- Closes a rotor pod from below and holds the front of a 107 g drone off the ground.
- Datum: rotor axis; x outward along the arm, z up from the arm's top face; mm. The ground is at z -39.
- Pod: round, radius 9.4, open below at z -6.8. Tapping screws, 1.4 x 6, enter it from below at (10.1, 0) and (-8.4, ±6.5).
- Inside turns a gear of 15.1 diameter, lower face at z -8.55. The shaft's head, 2.4 diameter with a flat end 2.0 across, ends at z -11.2 and must turn freely.
- When the owner pushes a propeller on from above, about 30 N comes down the shaft and must be caught here.
- The arm is 11 wide. Its bottom cover, underside at z -10.5, meets the pod at x -12.
- Made 200,000 times a year.

Cap and leg can be one ABS moulding, because both core out from above. The skin is 1.1 mm, thinned to about 0.45 mm where the outer screw's head passes the round wall, and the leg is hollow. It tapers from 8.6 x 11.6 mm under the pod to 5.4 x 7.4 mm at the ground, with a rounded foot.

The three screw lugs reach from the seam down to z -9.8. That leaves 3 mm of each 6 mm screw for the pod. Flat webs tie the two side lugs to the round wall.

The push of 30 N needs a direct path. A fin stands inside the leg, 0.9 mm thick at its top, which is at z -11.45. That is 0.25 mm under the shaft's head, so nothing rubs in flight. When pushed, the head lands on about 1.3 mm² of it, which makes 23 MPa, and the load goes down the fin into the leg.

A lip reaches under the arm's cover and closes the joint.

The model, in CadQuery:

```python
"""Left leg."""

import math
import cadquery as cq

WALL, SKIN = 1.0, 1.1  # the lip under the arm's cover; the skin
DRAFT = 1.0
RIB_DRAFT = 0.6
CLEAR_D = 1.7
HEAD_ROOM_D = 3.1
BEAM_W = 11.0
BEAM_H = 10.5
ARMS = {"front": dict(z=39.0)}
POD_R, POD_SEAM, POD_BOTTOM, POD_NOSE = 9.4, -6.8, -13.6, -12.0
LUG_D = 3.6
LUG_BOTTOM = -9.8
LUGS = [(10.1, 0), (-8.4, 6.5), (-8.4, -6.5)]
POD_SHOULDER = [(-2.2, 8.9), (-6.2, 8.5), (-8.5, 8.1), (-10.6, 5.0), (-6.0, 5.0)]  # a flat web that ties a side lug to the round wall and to the cap's nose
LEG_TOP, LEG_TIP = (1.2, 1.2, 8.6, 11.6), (0.2, 1.0, 5.4, 7.4)  # centre, length along the arm, width
CROWN_HUB_Z = (-10.6, -6.52)
SHAFT_Z = (CROWN_HUB_Z[0], 5.2)
SHAFT_HEAD = (2.4, 0.6)
ANVIL_GAP = 0.25  # keeps the screwed-on cap off the turning shaft
ANVIL_Z = SHAFT_Z[0] - SHAFT_HEAD[1] - ANVIL_GAP  # a fin in the leg: it backs the shaft's head while a propeller is pushed on


def slope(degrees):
    return math.tan(math.radians(degrees))


def turned(profile):
    """A profile of (radius, z) revolved about the upright."""
    return cq.Workplane("XZ").polyline(profile).close().revolve(360, (0, 0, 0), (0, 1, 0))


def posts(d, z0, z1, draft=RIB_DRAFT):
    """A boss at each lug that is d across at z1, its tip, and thicker at z0."""
    post = turned([(0, z0), (d / 2 + abs(z1 - z0) * slope(draft), z0), (d / 2, z1), (0, z1)])
    return cq.Workplane("XY").pushPoints(LUGS).eachpoint(post.val(), combine=True)


def pod_shoulders(corners, z):
    web = cq.Workplane("XY", origin=(0, 0, POD_SEAM)).polyline(corners).close().extrude(z - POD_SEAM, taper=DRAFT)
    return web.mirror("XZ", union=True)


def leg(depth):
    ends = []
    for (x, y, long, wide), z in ((LEG_TOP, POD_BOTTOM + 0.5 + 2 * depth), (LEG_TIP, depth - ARMS["front"]["z"])):
        end = cq.Sketch().rect(long - 2 * depth, wide - 2 * depth).vertices().fillet(0.42 * long - depth)
        ends.append(end.moved(cq.Location((x, y, z))))
    return cq.Workplane("XY").placeSketch(*ends).loft(ruled=True)


def cap_room(depth):
    r, floor = POD_R - depth, POD_BOTTOM + depth
    room = turned([(0, floor), (r - 1.1 + 0.6 * depth, floor), (r - 0.15, floor + 1 - 0.6 * depth), (r, POD_SEAM + depth), (0, POD_SEAM + depth)])
    x0, x1 = POD_NOSE - 2.2 - 4 * depth, -5
    nose = (
        cq.Workplane("XY", origin=((x0 + x1) / 2, 0, POD_SEAM + depth))
        .rect(x1 - x0 - 2 * depth, BEAM_W - 2 * depth)
        .extrude(-BEAM_H - WALL - 0.05 - POD_SEAM, taper=DRAFT)
    )
    return room.union(nose).union(leg(depth))


def cap_relief():
    """The cap's nose ends in a lip under the arm cover."""
    return (
        cq.Workplane("XZ")
        .polyline([(POD_NOSE + 0.5, 0), (POD_NOSE - 0.2, -BEAM_H - 0.05), (-40, -BEAM_H - 0.05), (-40, 0)])
        .close()
        .extrude(40, both=True)
    )


def anvil():
    """The fin, which thickens towards the leg's tip."""
    bottom = 0.5 - ARMS["front"]["z"]
    spread = 2 * (ANVIL_Z - bottom) * slope(0.5)
    fin = cq.Workplane("XY", origin=(-1.75, 0.15, bottom)).rect(4.5 + spread, 0.9 + spread).extrude(ANVIL_Z - bottom, taper=0.5)
    slab = cq.Workplane("XY", origin=(-0.45, 0, POD_BOTTOM + 0.5)).rect(4.9, 4).extrude(-POD_BOTTOM - 0.5)
    return fin.intersect(leg(SKIN / 2).union(slab))


def make_left_leg():
    cap = (
        cap_room(0)
        .edges("<Z")
        .fillet(0.8)
        .union(posts(LUG_D - 0.1, POD_SEAM, LUG_BOTTOM, DRAFT))
        .union(pod_shoulders(POD_SHOULDER, LUG_BOTTOM + 0.2))
        .union(pod_shoulders([*POD_SHOULDER[:2], (-6.0, 6.2)], POD_BOTTOM + 1))
        .cut(cap_room(SKIN))
        .cut(cap_relief())
    )
    # the anvil under the rotor shaft
    cap = cap.union(anvil())
    cap = cap.cut(posts(CLEAR_D - 0.1, LUG_BOTTOM, POD_SEAM))
    # the screws' heads and the driver pass the cup's wall
    return cap.cut(posts(HEAD_ROOM_D - 0.2, POD_BOTTOM - 1, LUG_BOTTOM))


result = make_left_leg()
```
